- Foot and column of a café robot arm; it holds the first axis's drive. 120 a year, indoors, white.
- Datum: counter top, z = 0, on the turning axis.
- Counter: free patch 220 mm square, open under the connector panel, M10 threads on a 160 mm square, 6 mm pins at x ±60, y 84.
- Drive, lowered in from above: seat at z = 128, body Ø86, eight M5 on a 96 mm circle from 22.5°. With its cables it hangs down to z = 22.
- Turret: Ø180 skirt at z = 159. Its eight screws, on a 126 mm circle from −37.5°, come in from below; their heads are 8.5 mm wide.
- End stop: M8 screw at radius 66.5, 127° from x, head seated at z = 150.
- Connector panel: Ø166, top face at z = 10, four M4 on a 156 mm circle at 45°.
- A 3.2 mm zeroing pin lies in the top rim at +y.
- Tilt: 156 N m, 312 in an emergency stop.

The emergency stop sets the foot: 312 N m across 160 mm is 1,950 N, or about 1 kN on each of two bolts. When the arm pulls over a corner, it is 312 N m across the 226 mm diagonal, or 1.4 kN on a single bolt. An 18 mm thick foot, 194 mm square, takes that and stays inside the patch.

At 120 a year a sand casting in A356 pays, where a die would not. One core forms the whole room inside, and the outside tapers by 1 to 1.5°. The column is 185 mm wide at the foot and 180 at the top, with walls of about 14 mm.

The drive hangs from a 15 mm deck. A 110 mm pad round its bore is raised by 2 mm for milling. Eight 12 mm holes in the deck let the turret's screws and their tool through. The stop screw gets its own boss, because its head must sit 24 mm above the deck beside the pad.

At the bottom an 11 mm ledge, open to 146 mm, carries the panel's threads. The casting is milled from above and below.

The model, in CadQuery:

```python
"""Base."""

import math
import cadquery as cq

SWING = 30
PITCH = {4: 0.7, 8: 1.25}
TAP_DRILL = {4: 3.3, 8: 6.8}
CLEAR = {10: 11}
LEAD_IN = 0.5
SLIP = 0.04
DRAFT = 1.5

# The strain-wave unit that sits in the deck
HOUSING_D = 86
CASE_PCD, CASE_BOLTS, CASE_THREAD = 96, 8, 5

FOOT, FOOT_T, FOOT_R, FOOT_BOLTS = 194, 18, 22, 160
BASE_D, BASE_TOP_D, BASE_H, BASE_WALL = 185, 180, 157, 14
DECK_Z, DECK_T, DECK_PAD_D, DECK_PAD = 128, 15, 110, 2
PANEL_D = 166
PANEL_Z = 10
LEDGE_D = 146
LEDGE_T = 11
PANEL_PCD = 156
HUB_PCD = 126
HUB_BOLTS = 8
STOP_R = 66.5
STOP_ANGLE = 127
STOP_Z = 150
STOP_BOSS_D = 18


def spun(points):
    """A round piece about Z, through corners (radius, z) or (radius, z, fillet)."""
    corners = [p[:2] for p in points]
    section = cq.Sketch().polygon([*corners, corners[0]])
    for p in points:
        if len(p) > 2:
            corner = cq.selectors.NearestToPointSelector((p[0], p[1], 0))
            section = section.reset().vertices(corner).fillet(p[2])
    return cq.Workplane("XZ").placeSketch(section.reset()).revolve()


def blind_hole(d, depth, core, drilled):
    """The tool for a blind hole up from the origin, with the drill's point at its end."""
    tip = drilled + core / 2 * math.tan(math.radians(20))
    return spun([(0, 0), (d / 2, 0), (d / 2, depth), (core / 2, depth), (core / 2, drilled), (0, tip)])


def blind_thread(d, depth):
    """2.5 pitches are drilled beyond a blind thread."""
    return blind_hole(d, depth, TAP_DRILL[d], depth + 2.5 * PITCH[d])


def level(z):
    return cq.Workplane("XY", origin=(0, 0, z))


def base_skin():
    lean = FOOT_T * math.tan(math.radians(DRAFT))
    bottom = cq.Sketch().rect(FOOT, FOOT).vertices().fillet(FOOT_R)
    top_face = cq.Sketch().rect(FOOT - 2 * lean, FOOT - 2 * lean).vertices().fillet(FOOT_R - lean)
    foot = (
        cq.Workplane("XY")
        .placeSketch(bottom, top_face.moved(cq.Location((0, 0, FOOT_T))))
        .loft()
        .faces(">Z")
        .edges()
        .fillet(1.5)
    )
    r, top, deck = BASE_D / 2, BASE_TOP_D / 2, DECK_Z - DECK_PAD
    column = spun([
        (0, FOOT_T - 2),
        (r + 2.4, FOOT_T - 2),
        (r + 2.4, FOOT_T - 0.2),
        (r, FOOT_T + 2, 5),
        (top, BASE_H),
        (top - BASE_WALL + 1, BASE_H),
        (top - BASE_WALL, deck, 4),
        (DECK_PAD_D / 2 + DECK_PAD, deck),
        (DECK_PAD_D / 2, DECK_Z),
        (0, DECK_Z),
    ])
    boss = (
        level(deck - 1)
        .transformed(rotate=(0, 0, STOP_ANGLE))
        .center(STOP_R + 3, 0)
        .slot2D(6 + STOP_BOSS_D, STOP_BOSS_D)
        .extrude(STOP_Z - deck + 2, taper=DRAFT)
    )
    return foot.union(column).union(boss)


def base_room():
    """The hollow inside, with the panel's seat at its mouth."""
    ceiling, ledge = DECK_Z - DECK_T, PANEL_Z + LEDGE_T
    seat = (PANEL_D + 1) / 2
    return spun([
        (0, -1),
        (seat + LEAD_IN + 1, -1),
        (seat, LEAD_IN),
        (seat, PANEL_Z),
        (LEDGE_D / 2, PANEL_Z),
        (LEDGE_D / 2, ledge),
        (BASE_D / 2 - BASE_WALL, ledge, 4),
        (BASE_TOP_D / 2 - BASE_WALL + 0.5, ceiling, 5),
        (0, ceiling),
    ])


base = base_skin().cut(base_room())

# Foot: screws and reamed pin holes
base = (
    base.copyWorkplane(level(FOOT_T))
    .rarray(FOOT_BOLTS, FOOT_BOLTS, 2, 2)
    .cboreHole(CLEAR[10], 21, 1)
)
foot_pin = blind_hole(6, 8, 5.8, 9).val()
foot_pins = (
    level(0)
    .pushPoints([(sx * 60, FOOT_BOLTS / 2 + 4) for sx in (-1, 1)])
    .eachpoint(lambda loc: foot_pin.moved(loc), True)
)
base = base.cut(foot_pins)

# Panel threads
panel_thread = blind_thread(4, 7).val()
panel_threads = (
    level(PANEL_Z)
    .polarArray(PANEL_PCD / 2, 45, 360, 4)
    .eachpoint(lambda loc: panel_thread.moved(loc), True)
)
base = base.cut(panel_threads)

# Deck: bore and threads of the drive, access to the hub's screws
bore_d = HOUSING_D + SLIP
base = (
    base.copyWorkplane(level(DECK_Z))
    .pushPoints([(0, 0)])
    .cskHole(bore_d, bore_d + 2 * LEAD_IN, 90, DECK_T + 1)
    .polarArray(CASE_PCD / 2, 180 / CASE_BOLTS, 360, CASE_BOLTS)
    .hole(CASE_THREAD, DECK_T + 1)
    .polarArray(HUB_PCD / 2, SWING - 90 + 180 / HUB_BOLTS, 360, HUB_BOLTS)
    .hole(12, DECK_T + 1)
)

# Stop: a spot face and a blind thread
stop_x = STOP_R * math.cos(math.radians(STOP_ANGLE))
stop_y = STOP_R * math.sin(math.radians(STOP_ANGLE))
stop_thread = (
    blind_thread(8, 24)
    .rotate((0, 0, 0), (1, 0, 0), 180)
    .translate((stop_x, stop_y, STOP_Z + 1))
)
base = (
    base.copyWorkplane(level(STOP_Z + 1))
    .pushPoints([(stop_x, stop_y)])
    .hole(14, 1)
    .cut(stop_thread)
)

# At a joint's zero one pin lies in this notch and in its fellow on the next link
base = (
    base.copyWorkplane(level(BASE_H))
    .pushPoints([(0, BASE_TOP_D / 2)])
    .hole(3.175, 4)
)

result = base
```
